This is the body-side half of a toy robot's left leg, which swings 10° each way on a 7 mm plastic journal; 100,000 are made a year. From the hip axis and the seam with the outer half, the body's side lies 7.5 mm inward, the journal runs from a collar 6.87 mm inward to a clip 0.3 mm outward, a fixed 3 mm pin passes 9 mm ahead and must end the swing, a 3 mm coupling pin 7 mm below swings the leg, and a lead's plug needs a way through, 6.2 to 11.2 mm behind and from 3.7 mm below to 3.1 mm above. The foot pivots 58.1 mm below in a 7.2 mm hole, 18.9 mm inward, and may be pulled sideways with 60 N; the outer half has a screw hole 14.5 mm ahead of the hip and posts 17.5 mm ahead, 35.5 below and 15.5 behind, 35 below.

I mould it in ABS, opening across the leg, with a 1.3 mm shell and a flat 1.6 mm wall beside the body that leaves 0.75 mm of gap.

A 10 mm boss gives the journal about 6.9 mm of bearing, with 0.12 mm of play at collar and clip. The flat wall does the rest through three openings. A curved slot 3.2 mm wide lets the fixed pin pass, and its ends stop the leg at 10°. An upright slot takes the coupling pin, which slides in it as the leg turns. A window lets the plug through.

Below, the shin ends in a flap with a hollow 7 mm peg for the foot. A sideways pull on the foot springs the flap, which must not let go at 60 N. So the peg reaches 5.4 mm into the foot, and two 0.9 mm ribs run from it up to the knee. Two screws enter from this side at the shin, and one from the outer side at the hip.

The model, in CadQuery:

```python
"""Leg inner left. The seam lies on x = 0, +x points outward, -y ahead and +z up; the hip axis is at y = -1, z = 75."""

import math
import cadquery as cq

WALL = 1.6
SHELL = 1.3
DRAFT, SHUT = 1.0, 3.5  # walls; edges of openings along which core and cavity close on each other
RIB_ROOT = 0.5
PLAY = 0.1  # round trapped pieces, a side
RELIEF = 0.7
PILOT = 1.8
CLEAR = 2.5
POST, SPIGOT, TUBE, WELL, NEST = 5.0, 4.4, 7.6, 5.0, 1.0
SEAT = NEST + WALL  # from the seam to the screw's head
WASHER = 7.0  # head of the washer-head screws
SHIN = [(4, -22.4, 22.4, -35, 26, 2.7), (12, -23.4, 23.4, -35, 26, 2.7), (20, -24, 24, -34.5, 26, 2.7), (28, -22.8, 22.8, -32.8, 25.5, 2.7), (36, -19.7, 19.7, -29, 23.5, 2.7), (43, -16, 15.6, -23.8, 20, 2.6),
        (49, -12.6, 11.6, -17.8, 15.3, 2.6), (54, -9.5, 8.5, -13.5, 11, 2.6)]
KNEE = [(44.5, -12.6, 11.6, -18, 15.3, 2.8), (52, -13, 12, -18.2, 15.6, 2.8), (58, -12.6, 11.9, -17.8, 15.4, 2.8), (62, -11.3, 11, -16.5, 14.3, 2.7), (65.5, -8, 8, -13, 11, 2.6)]
THIGH = [(58, -7, 6.5, -11, 9, 2.4), (64, -11, 11, -15, 13, 2.4), (71, -12.5, 13.2, -16.5, 14.5, 2.4), (77, -12, 12.4, -15.7, 13.7, 2.5), (80.7, -10, 9.6, -12.8, 10.8, 2.5), (82.7, -6, 5.6, -7.7, 5.7, 2.3), (83.4, -2, 2, -3.2, 1.2, 2.1)]
PELVIS_X = 24.5
LEG_X, HIP_Y, HIP_Z, ANKLE_Z = 32, -1, 75, 17
STRIDE, SWING = 4, 10  # as it stands; the most, each way
LEG_L = (HIP_Z - ANKLE_Z) / math.cos(math.radians(STRIDE))
HIP_GAP, END_PLAY = 0.75, 0.12  # between leg and pelvis; between leg and collar or clip
LEG_FACE = PELVIS_X + HIP_GAP - LEG_X
JOURNAL = 7
JOURNAL_CLIP = 0.3
ANKLE_PIN = 7
ANKLE_TIP = 13.5  # x at which the ankle's pegs end, so deep in the foot that a sprung flap keeps hold of it
FLAP_RIB, FLAP_RIB_PITCH, FLAP_RIB_EDGE = 0.9, 6, [(20.5, 18.5), (10, 47.5)]  # two in each flap of the shin: thickness, apart, (x, z) along the free edge
LINK_OFF = 9
ROD = 3
ROCKER_Z, ROCKER_PIN, ROCKER_PLAY = 68, 3, 0.14
PLUG_WAY = (HIP_Y + 6.2, HIP_Y + 11.2, 71.3, 78.1)  # through the flat wall, for a Molex Micro-Latch plug: y from, to, z from, to
HIP_SCREW, SHIN_SCREWS = (0, -15.5, 75), [(0, -18.5, 39.5), (0, 14.5, 40)]
ARCH = [(-45, 43), (-28.4, 34.9, 12), (-19.2, 24.5, 26), (-12.7, 7.2, 2.9), (9.6, 7.2, 2.9), (14.5, 23.4, 26), (23.4, 35.1, 12), (38, 46), (38, -3), (-45, -3)]  # cut out of the shin, (y, z) at the seam
SHIN_PANEL = [(-45, 48), (-23.8, 41.8, 8), (-16.6, 30, 25), (-9.5, 9.5, 3), (6.5, 9.5, 3), (11.5, 29, 25), (19, 43.5, 8), (38, 50), (38, 60), (-45, 60)]
BROW = (22, 0.9, 19)  # the arc over each ankle cap: radius, width, degrees to each side
Z = cq.Vector(0, 0, 1)


def section(z, row, seam):
    """The outline of a skin at height z, from the seam inward. It leans in from the seam by the draft."""
    x0, _, y0, y1, power, slope = row
    at = lambda y, x: cq.Vector(x, y, z)
    middle, half, high = (y0 + y1) / 2, (y1 - y0) / 2, x0 - seam
    lean = min(slope * abs(high), 0.6 * half)
    turns = [k * math.pi / 400 for k in range(401)]
    rise = [abs(math.sin(t)) ** (2 / power) if 0 < k < 400 else 0 for k, t in enumerate(turns)]
    fine = [at(middle + (half - lean * r) * math.copysign(abs(math.cos(t)) ** (2 / power), math.cos(t)), seam + high * r) for t, r in zip(turns, rise)]
    bend = [0, *((b - a).getAngle(c - b) / math.pi for a, b, c in zip(fine, fine[1:], fine[2:]))]
    run = [0]
    for a, b, turn in zip(fine, fine[1:], bend):
        run.append(run[-1] + (b - a).Length + 0.5 * half * turn)
    points, i = [fine[0]], 0
    for k in range(1, 14):
        s = run[-1] * k / 14
        while run[i + 1] <= s:
            i += 1
        points.append(fine[i] + (fine[i + 1] - fine[i]) * ((s - run[i]) / (run[i + 1] - run[i])))
    points.append(fine[-1])
    ways = [(at(-lean, way * high) - at(0, 0)).normalized() * (points[1] - points[0]).Length for way in (1, -1)]
    curve = cq.Edge.makeSpline(points, tangents=ways, parameters=list(range(15)), scale=False)
    return cq.Wire.assembleEdges([curve, cq.Edge.makeLine(at(y0, seam), at(y1, seam))])


def even(rows, count):
    """Rows at even steps, on a smooth curve through the given ones, each with the rates at which its sizes change."""
    steps = [math.hypot(b[0] - a[0], sum(abs(v - u) for u, v in zip(a[1:5], b[1:5])) / 4) for a, b in zip(rows, rows[1:])]
    rates = [[(v - u) / h for u, v in zip(a, b)] for a, b, h in zip(rows, rows[1:], steps)]
    slopes = [[(p * k + q * h) / (h + k) for p, q in zip(a, b)] for a, b, h, k in zip(rates, rates[1:], steps, steps[1:])]
    slopes = [[1.25 * r - 0.25 * s for r, s in zip(rates[0], slopes[0])], *slopes, [1.25 * r - 0.25 * s for r, s in zip(rates[-1], slopes[-1])]]
    for i in range(count):
        s, k = i * sum(steps) / (count - 1), 0
        while k < len(steps) - 1 and s > steps[k]:
            s, k = s - steps[k], k + 1
        t, h, ends = s / steps[k], steps[k], list(zip(rows[k], rows[k + 1], slopes[k], slopes[k + 1]))
        yield ([(1 + 2 * t) * (1 - t) ** 2 * a + t * (1 - t) ** 2 * h * p + t * t * (3 - 2 * t) * b + t * t * (t - 1) * h * q for a, b, p, q in ends],
               [6 * t * (t - 1) * (a - b) / h + (1 - t) * (1 - 3 * t) * p + t * (3 * t - 2) * q for a, b, p, q in ends])


def skin(rows, grow=0.0):
    """A smooth solid through the rows, on the inner side of the seam, larger all round by grow."""
    outlines, seam = [], 0.3 if grow < 0 else 0  # a room reaches past the seam
    for row, rate in even(rows, len(rows) + 4):
        flare = [way * r / rate[0] for way, r in zip((-1, 1, -1, 1), rate[1:5])]
        lift = -grow * math.sin(math.atan(sum(flare) / 4))
        sizes = [v + way * (grow * math.hypot(1, f) + f * lift) for v, way, f in zip(row[1:5], (-1, 1, -1, 1), flare)]
        slope = math.tan(math.radians(1.5 * DRAFT)) * min(math.hypot(1, max(map(abs, flare))), 4)
        outlines.append(section(row[0] + lift, (*sizes, row[5], slope), seam))
    return cq.Workplane(obj=cq.Solid.makeLoft(outlines))


def outline(points, plane, inset=0.0):
    """A closed sketch on a workplane through points (u, v) or (u, v, corner radius), drawn smaller all round by inset."""
    flat = [cq.Vector(*p[:2]) for p in points]
    hand = math.copysign(1, sum(a.cross(b).z for a, b in zip(flat, flat[1:] + flat[:1])))
    corners = []
    for before, here, after, given in zip(flat[-1:] + flat, flat, flat[1:] + flat[:1], points):
        a, b = (here - before).normalized(), (after - here).normalized()
        tip, turn = here + Z.cross(a + b) * (hand * inset / (1 + a.dot(b))), math.atan2(a.cross(b).z, a.dot(b))
        radius = max(given[2] - inset * math.copysign(1, turn * hand), 0.2) if len(given) > 2 and given[2] else 0
        back = radius * math.tan(abs(turn) / 2)
        corner = (tip - a * back, tip + (b - a).normalized() * (radius / math.cos(turn / 2) - radius), tip + b * back) if radius else (tip,)
        corners.append([(p.x, p.y) for p in corner])
    sketch = plane.moveTo(*corners[0][0])
    for corner, following in zip(corners, corners[1:] + corners[:1]):
        if len(corner) > 1:
            sketch = sketch.threePointArc(*corner[1:])
        sketch = sketch.lineTo(*following[0])
    return sketch.close()


def pad(points, start, end, draft=DRAFT):
    """The sketch, in (y, z), extruded from x = start to end; it narrows by the draft, or widens if that is negative."""
    first = outline(points, cq.Workplane("YZ", origin=(start, 0, 0)))
    if not draft:
        return first.extrude(end - start)
    last = outline(points, cq.Workplane("YZ", origin=(end, 0, 0)), abs(end - start) * math.tan(math.radians(draft)))
    return cq.Workplane(obj=cq.Solid.makeLoft([first.val(), last.val()], True))


def rect(u0, u1, v0, v1, radius=0):
    return [(u0, v0, radius), (u1, v0, radius), (u1, v1, radius), (u0, v1, radius)]


def rod(d, start, way, length, draft):
    """A round feature along x, toward way (1 or -1), that starts d across and narrows by the draft."""
    end = d / 2 - length * math.tan(math.radians(draft))
    return cq.Solid.makeCone(d / 2, end, length, cq.Vector(*start), cq.Vector(way, 0, 0))


def turned(profile, centre, way):
    """A profile of (radius, height) revolved about x; the heights count toward way (1 or -1)."""
    points = [(way * height, way * radius) for radius, height in profile]
    return cq.Workplane("XZ", origin=centre).polyline(points).close().revolve(360, (0, 0, 0), (1, 0, 0))


def polar(centre, radius, angle):
    return centre[0] + radius * math.cos(math.radians(angle)), centre[1] + radius * math.sin(math.radians(angle))


def arc_slot(centre, radius, width, angle, swing, x0, x1):
    """A slot across x with round ends, about centre (y, z), reaching swing to each side of angle."""
    end = lambda s: polar(polar(centre, radius, angle + s * swing), width / 2, angle + s * (swing + 90))
    inner, outer = ([polar(centre, radius + k * width / 2, angle + s * swing) for s in (-1, 0, 1)] for k in (-1, 1))
    return (
        cq.Workplane("YZ", origin=(x0, 0, 0))
        .moveTo(*inner[0])
        .threePointArc(inner[1], inner[2])
        .threePointArc(end(1), outer[2])
        .threePointArc(outer[1], outer[0])
        .threePointArc(end(-1), inner[0])
        .close()
        .extrude(x1 - x0)
    )


def well(spot):
    """Nest for the spigot, hole for the shank, and well for head and driver."""
    return turned([(0, -1), (SPIGOT / 2 + PLAY, -1), (SPIGOT / 2 + PLAY, NEST), (CLEAR / 2, NEST), (CLEAR / 2, SEAT), (WELL / 2, SEAT), (WELL / 2 + 0.52, SEAT + 50), (0, SEAT + 50)], spot, -1)


HIP = (HIP_Y, HIP_Z)
LEG_ANKLE = (HIP_Y, HIP_Z - LEG_L)


def leg_face(grow=0.0):
    """The flat that lies beside the pelvis."""
    points = [(LEG_FACE, 95), (LEG_FACE, 61.5), (-14, 54), (-30, 54), (-30, 95)]
    return outline(points, cq.Workplane("XZ", origin=(0, 30, 0)), -grow).extrude(60)


def leg_half():
    brow = arc_slot((HIP_Y, ANKLE_Z + 11.5 - BROW[0]), *BROW[:2], 90, BROW[2], -15, -31)
    panel = pad(SHIN_PANEL, 1, -30, -DRAFT * 0.6).cut(brow).cut(skin(SHIN))  # leaves a border along the arches, and the brow
    cap = turned([(0, 22.6), (7.2, 22.6), (7, 25), (5.2, 25), (4.8, 24.3), (3.6, 24.3), (3, 24.9), (0, 25)], (0, *LEG_ANKLE), -1)  # ankle cap
    return (
        skin(SHIN, RELIEF)
        .cut(panel)
        .union(skin(KNEE))
        .union(skin(THIGH))
        .union(rod(WASHER + 1.4, HIP_SCREW, -1, 7.5, DRAFT))
        .union(cap)
        .cut(leg_face())
    )


def ankle_peg():
    """It turns in the foot's wall."""
    r = ANKLE_PIN / 2
    return turned([(r - 1.2, ANKLE_TIP), (r - 0.45, ANKLE_TIP), (r - 0.07, ANKLE_TIP + 0.4), (r, 19.5), (r + 0.9, 19.5), (r + 1, 23), (r - 1.3, 23)], (0, *LEG_ANKLE), -1)


def flap_ribs():
    """They run from the ankle's peg up to the knee, and stiffen the flap."""
    (_, low), (x, high) = FLAP_RIB_EDGE
    blade = pad(rect(HIP_Y - FLAP_RIB / 2, HIP_Y + FLAP_RIB / 2, low - 2, high + 2), -x, -30, -DRAFT * 0.6)
    room = (
        skin(SHIN, 0.03 - SHELL)
        .intersect(pad(rect(HIP_Y - 8, HIP_Y + 8, low - 0.5, high + 0.5), -1, -30, 0))
        .cut(blade.translate((0, FLAP_RIB_PITCH / 2, 0)))
        .cut(blade.translate((0, -FLAP_RIB_PITCH / 2, 0)))
    )
    room = (
        room.edges()
        .filter(lambda e: e.geomType() != "LINE" and e.Length() > high - low and abs(e.Center().y - HIP_Y) < FLAP_RIB_PITCH)
        .fillet(RIB_ROOT)
    )
    flap = (
        cq.Workplane("XZ", origin=(0, HIP_Y + 5, 0))
        .polyline([(-u, v) for u, v in [*FLAP_RIB_EDGE, (30, high), (30, low)]])
        .close()
        .extrude(10)
    )
    return skin(SHIN, -SHELL / 2).intersect(flap).cut(room)


web = pad(rect(HIP_Y - 0.6, HIP_Y + 0.6, HIP_Z, 90), -0.3, LEG_FACE, -DRAFT * 0.6)  # ties the hip's boss to the top

# the room inside, but for the posts and ribs that stand in it
room = skin(SHIN, -SHELL).union(skin(KNEE, -SHELL)).union(skin(THIGH, -SHELL)).cut(leg_face(WALL))
for p in SHIN_SCREWS:
    room = room.cut(rod(TUBE, (1, *p[1:]), -1, 50, -DRAFT * 0.6))
room = room.cut(rod(POST, (NEST, *HIP_SCREW[1:]), -1, 40, -DRAFT * 0.6)).cut(web)

spigot = turned([(0, -0.5), (SPIGOT / 2, -0.5), (SPIGOT / 2, NEST - 0.3), (SPIGOT / 2 - 0.3, NEST), (0, NEST)], HIP_SCREW, 1)
shell = (
    leg_half()
    .cut(room)
    .union(ankle_peg())
    .union(flap_ribs())
    .union(spigot)
    .union(rod(JOURNAL + 3, (JOURNAL_CLIP - END_PLAY, *HIP), -1, JOURNAL_CLIP - LEG_FACE - 1, -DRAFT * 0.6))
    .cut(pad(ARCH, 1, -30, SHUT))
)
for p in SHIN_SCREWS:
    shell = shell.cut(well(p))
shell = shell.cut(rod(PILOT + 0.08, (NEST, *HIP_SCREW[1:]), -1, 6.9, DRAFT * 0.6))  # the hole in which a tapping screw cuts its thread
shell = shell.cut(rod(JOURNAL + 0.27, (LEG_FACE - 0.5, *HIP), 1, 10, DRAFT * 0.6))

wall = (LEG_FACE - 1, LEG_FACE + WALL + 0.1)  # openings for the fixed pin, in a slot whose ends stop the swing, for the lead's plug and for the coupling pin
shell = (
    shell.cut(arc_slot(HIP, LINK_OFF, ROD + 0.2, 180, SWING - 0.6, *wall))
    .cut(pad(rect(*PLUG_WAY, 0.8), *wall, 0))
    .cut(pad(rect(HIP_Y - ROCKER_PIN / 2 - ROCKER_PLAY, HIP_Y + ROCKER_PIN / 2 + ROCKER_PLAY, ROCKER_Z - 2, ROCKER_Z + 1.9, 1.2), *wall, 0))
)

result = shell
```
